Floor of a guided vehicle, 720 kg loaded; underside 52 mm above the concrete. Datum: vehicle centre, x forward, y left, in mm.

- Welded on: body 550 wide; jack pads below (±495, ±382).
- An 18 mm safety edge round the rim must touch first: hoods reach x ±1,077, side fittings y ±425.
- Passing through: drive units at (±600, 0), radius 181, with lobes that taper from 120 wide at y ±170 to 72 at ±240 and end at ±266; castors at (±805, ±178), sweep 84.
- M10: legs (±469/±521, ±313/±353), 0.8 kN each; suspension feet (±515/±685, ±235), (±600, ±295), 0.8 kN sideways.
- M8: battery stops (±90, 240).
- M6: controls (±216/±356, ±172); batteries (±20/±160, 290).
- M5: runners (±20/±160, −190/100/395); sensors (±862, ±75), (±822, ±35); tread plate over x −210 to 448, y −420 to −292; a lone screw (−440, −385); clips below for the safety edge's lead (922, −238), (970, −25), (−922, 238), (−970, 25).
- Cables: (−299, −345/−232), (636, −344), (−636, 344); leads of the sensors and the safety edge (±822/±862/±905, 0).

40 a year.

The plate has to tie every load together and take all the bolts without nuts, which under the plate would hang near the floor. I make it from 10 mm S235, which welds to the body and gives an M10 bolt one diameter of thread. It is laser-cut, and the threads are tapped in a jig.

The outline is 844 mm wide and 2,224 mm long. With the 18 mm edge on it, the rim stands at y ±440 and x ±1,130, outside the side fittings and the hoods. Straight flanks, tapers and 322 mm end radii run into each other without corners, so the edge can follow the rim.

Each drive opening is a 390 mm circle crossed by a slot 120 by 538 mm. The unit's round part and its lobes pass with 3 mm or more to spare, and the plate stays whole where the suspension feet bolt on. The castor holes are 172 mm, 2 mm clear of the sweep.

The model, in CadQuery:

```python
"""Base plate."""

from math import cos, radians, sin, tan
import cadquery as cq


def pair(x, y):
    return [(-x, y), (x, y)]


def four(x, y, cx=0, cy=0):
    return [(cx + i * x, cy + j * y) for i in (-1, 1) for j in (-1, 1)]


def polar(r, angle):
    return r * cos(radians(angle)), r * sin(radians(angle))


BASE_T = 10
LEDGE_HALF, LEDGE_END_X, LEDGE_END_R, LEDGE_TAPER, LEDGE_BLEND = 422, 790, 322, 19, 200
TREAD_SCREWS = [(-201, -385), (-201, -335), *pair(80, -303), (263, -303), (438, -410)]
LEDGE_SCREW = (-440, -385)
EDGE_WAY = (636, -344)
EDGE_WAY_D = 18
EDGE_LEAD_RUN = 330
EDGE_LEAD_ANGLE = 17
EDGE_CLIP_BACK = 25
BODY_HALF = 275
WALL = 4
INSIDE = BODY_HALF - WALL
DRIVE_X = 600
OPENING_R = 195
OPENING_HALF = 60
CLIP_REACH = 18
SHAFT_Y = 228
FOOT_SCREWS = [(-85, 7), (85, 7), (0, 67)]
CASTOR_X = 805
CASTOR_Y = 178
CASTOR_ROOM = 86
TAPE_X = 862
TAPE_SCREW = 75
MARKER_X = 822
MARKER_SCREW = 35
RUNNER_X = 70
RUNNER_SCREW_Y = (-190, 100, 395)
TRAY_X = 90
EAR_Y = 290
TRAY_STOP_Y = 240
PLATE_X = 286
MOUNTS = four(70, 172)
CONTACT_X = -299
CONTACT_WAYS = [(CONTACT_X, -345), (CONTACT_X, -232)]
CONTACT_WAY_D = 30
LEG_X = 495
LEG_Y = 395
LEG_FOOT_SCREWS = four(26, 20, 0, 62)


def ledge_plan():
    """The boat shape of the base plate: straight ledges, tapers and round ends."""
    half = LEDGE_HALF
    dx, touch_y = polar(LEDGE_END_R, 90 - LEDGE_TAPER)
    touch_x = LEDGE_END_X + dx
    shoulder = touch_x - (half - touch_y) / tan(radians(LEDGE_TAPER))
    x = shoulder - LEDGE_BLEND * tan(radians(LEDGE_TAPER / 2))
    dx, dy = polar(LEDGE_BLEND, 90 - LEDGE_TAPER)
    blend_x, blend_y = x + dx, half - LEDGE_BLEND + dy
    return (
        cq.Workplane("XY")
        .moveTo(-x, half)
        .lineTo(x, half)
        .tangentArcPoint((blend_x, blend_y), relative=False)
        .lineTo(touch_x, touch_y)
        .tangentArcPoint((touch_x, -touch_y), relative=False)
        .lineTo(blend_x, -blend_y)
        .tangentArcPoint((x, -half), relative=False)
        .lineTo(-x, -half)
        .tangentArcPoint((-blend_x, -blend_y), relative=False)
        .lineTo(-touch_x, -touch_y)
        .tangentArcPoint((-touch_x, touch_y), relative=False)
        .lineTo(-blend_x, blend_y)
        .tangentArcPoint((-x, half), relative=False)
        .close()
    )


def turned_round(points):
    """Points at the front, and their twins at the rear."""
    return points + [(-x, -y) for x, y in points]


def edge_clip(y, angle, along):
    ax, ay = polar(along, angle)
    rx, ry = polar(CLIP_REACH, angle + 90)
    return EDGE_CORNER[0] + ax + rx, y + ay + ry


RUNNERS = [p for x in (-TRAY_X, TRAY_X) for p in ((x - RUNNER_X, 0), (x + RUNNER_X, 0))]
RUNNER_SCREWS, EAR_SCREWS = [(x, y) for x, _ in RUNNERS for y in RUNNER_SCREW_Y], [(x, EAR_Y) for x, _ in RUNNERS]
EDGE_CORNER = tuple(a + b for a, b in zip(EDGE_WAY, polar(EDGE_LEAD_RUN, EDGE_LEAD_ANGLE)))
EDGE_CLIPS = [edge_clip(EDGE_CORNER[1], EDGE_LEAD_ANGLE, -EDGE_CLIP_BACK), edge_clip(0, -90, EDGE_CLIP_BACK)]


def make_base_plate():
    slots = (
        cq.Workplane("XY")
        .pushPoints(pair(DRIVE_X, 0))
        .rect(2 * OPENING_HALF, 2 * INSIDE - 4)
        .extrude(BASE_T)
        .edges("|Z")
        .fillet(20)
    )
    plate = (
        ledge_plan()
        .extrude(BASE_T)
        # the drive units drop out through these
        .cut(slots)
        .pushPoints(pair(DRIVE_X, 0)).circle(OPENING_R).cutBlind(BASE_T)
        .pushPoints(four(CASTOR_X, CASTOR_Y)).circle(CASTOR_ROOM).cutBlind(BASE_T)
        .pushPoints(pair(TAPE_X, 0)).slot2D(110, 16).cutBlind(BASE_T)
    )
    for points, d in (
        (CONTACT_WAYS, CONTACT_WAY_D),
        ([p for x, y in FOOT_SCREWS for p in four(DRIVE_X + x, SHAFT_Y + y)], 10),
        ([p for x, y in LEG_FOOT_SCREWS for p in four(LEG_X + x, LEG_Y - y)], 10),
        (turned_round([(PLATE_X + x, y) for x, y in MOUNTS]), 6),
        (four(TAPE_X, TAPE_SCREW) + four(MARKER_X, MARKER_SCREW) + TREAD_SCREWS + [LEDGE_SCREW] + RUNNER_SCREWS, 5),
        (EAR_SCREWS, 6),
        (pair(TRAY_X, TRAY_STOP_Y), 8),
        (turned_round([EDGE_WAY]), EDGE_WAY_D),
        (turned_round(EDGE_CLIPS), 5),  # for the clips of the safety edge's lead
    ):
        plate = plate.pushPoints(points).circle(d / 2).cutBlind(BASE_T)
    return plate


result = make_base_plate()
```
